This part joins a robot joint's gear to the next link. Datum: the link's mating face, z = 0, with +z into the joint.

- Gear ring: face at z = 9.8, outside 85 mm, 16 M4 threads on a 77 mm circle, 9.2 mm deep.
- Link: an annular face from 75 to 94 mm. A V-clamp with 20° flanks grips a 94 mm lip, 2.4 mm thick at its edge, and needs an 87 mm neck behind it. Two 3 mm pins stand 4 mm proud at radius 40.5, ±67.5°.
- Lip seal 100 x 111 x 5 at z = 6.5 to 11.5; PTFE ring, bore 100.2, at z = 5.5 to 6.
- Cable tube, 19.96 mm, glued in; its 23 mm collar ends at z = 4.8.
- Screw heads on the gear begin at z = 15.8.

Torque reaches 216 Nm when the brake slips, with 112 Nm of tilt. Grease inside, dust and splashes outside. We need 12,000 a year.

The screws decide the material. M4 class 12.9 at 4.5 Nm gives 4.5/(0.2 × 0.004) = 5.6 kN each. Sixteen hold 16 × 5.6 kN × 0.15 × 38.5 mm = 517 Nm by friction, well over 216 Nm. Under each head that is about 250 MPa, close to the yield of 6061, so I take 7075-T6.

Everything that must run true is round, so the part is turned, then drilled.

- The web is 5 mm thick, from the tube's collar to the gear.
- Counterbores 4.8 mm deep sink the 4 mm heads below the mating face.
- A 100 mm rim, 6.8 mm long, carries the seal and centres the PTFE ring. It reaches 2.5 mm over the gear ring, with 0.02 mm of radial play, to centre the flange.
- A 64 mm recess leaves room for the collar and wires.
- Two reamed holes, 4.3 mm deep, take the pins.

Bare, the rim would be too soft for the seal: 7075-T6 has about 150 HB, where a lip's track should have about 45 HRC, and dust under the lip would wear a groove that leaks. So the rim's outside gets 0.05 mm of chemical nickel, which has about 500 HV as plated, or 49 HRC. Hard anodising is sure of only some 300 HV on this alloy, or 30 HRC. The rim is turned to 99.9 mm and polished without feed to Ra 0.2 to 0.8 µm, so that no spiral pumps grease past the lip; the nickel copies that surface and brings it to 100 mm. All else is masked, since 0.05 mm of nickel would more than fill the 0.02 mm of play on the gear ring.

The model, in FreeCAD:

```python
"""Large output flange. The link's mating face lies at z = -71.8 here, and +z runs into the joint."""

import math
import FreeCAD as App
import Part
from FreeCAD import Vector

PLAY = 0.02  # radial play between the rim's bore and the gear ring
CLEAR = {2: 2.4, 2.5: 2.9, 3: 3.4, 4: 4.5, 6: 6.6}
POINT = 140  # drill point
LIP_R, NECK_R, LIP, FLANK = 47, 43.5, 2.4, 20
DOWEL, DOWEL_LONG, DOWEL_R, DOWEL_AT = 3, 8, 40.5, (-67.5, 67.5)  # off the diameter, so that a seam shuts one way only
WEAR_RING = 0.5

mouth, face = -65.8, -71.8
# size 25 strain wave gear and output seal
ring_r, ring, ring_pcr = 42.5, -62, 38.5
ring_screws, m, web, seal_r = 16, 4, -67, 50
tube_r = 9.5
Z = Vector(0, 0, 1)


def sin(a):
    return math.sin(math.radians(a))


def cos(a):
    return math.cos(math.radians(a))


def tan(a):
    return math.tan(math.radians(a))


def polar(r, a, z=0):
    return Vector(r * cos(a), r * sin(a), z)


def spaced(n):
    """n angles round a circle, the first half a step from +x."""
    return [180 / n + k * 360 / n for k in range(n)]


def profile(points):
    """A half section from corners (r, z). A third number breaks the corner: a chamfer, or a radius if negative."""
    corners, runs = [Vector(p[0], 0, p[1]) for p in points], []
    for k, (p, here) in enumerate(zip(points, corners)):
        size = p[2] if len(p) > 2 else 0
        back = (corners[k - 1] - here).normalize()
        on = (corners[(k + 1) % len(points)] - here).normalize()
        half = back.getAngle(on) / 2
        reach = size if size >= 0 else -size / math.tan(half)
        middle = None
        if size < 0:
            middle = here + (back + on).normalize() * (-size / math.sin(half) + size)
        runs.append((here + back * reach, here + on * reach, size, middle))
    edges = []
    for k, (start, end, size, middle) in enumerate(runs):
        edges.append(Part.LineSegment(runs[k - 1][1], start).toShape())
        if size > 0:
            edges.append(Part.LineSegment(start, end).toShape())
        elif size < 0:
            edges.append(Part.Arc(start, middle, end).toShape())
    return Part.Face(Part.Wire(edges))


# The rim's outside, seal_r, is drawn as finished, with 0.05 of chemical nickel for the seal's lip; all else is masked
top, bore = ring + 2.5, tube_r + 0.5
root = LIP + (LIP_R - NECK_R) * tan(FLANK)
coupling = [(32, web, -1), (32, face, 0.5), (LIP_R, face, 0.3), (LIP_R, face + LIP), (NECK_R, face + root),
            (NECK_R, mouth - WEAR_RING), (seal_r, mouth - WEAR_RING, 0.1)]
piece = profile([(bore, web, 0.5), *coupling, (seal_r, top, 0.6), (ring_r + PLAY, top, 0.4),
                 (ring_r + PLAY, ring), (bore, ring, 0.3)]).revolve(Vector(0, 0, 0), Z, 360)

holes = []
for a in spaced(ring_screws):
    at = polar(ring_pcr, a, face)
    holes.append(Part.makeCylinder(7.5 / 2, web - face, at, Z))
    holes.append(Part.makeCylinder(CLEAR[m] / 2, ring - face + 1, at, Z))
for a in DOWEL_AT:
    depth = DOWEL_LONG / 2 + 0.3
    holes.append(Part.makeCylinder(DOWEL / 2, depth, polar(DOWEL_R, a, face), Z))
    holes.append(Part.makeCone(DOWEL / 2, 0, DOWEL / 2 / tan(POINT / 2), polar(DOWEL_R, a, face + depth), Z))

result = piece.cut(holes)
Part.show(result)
```
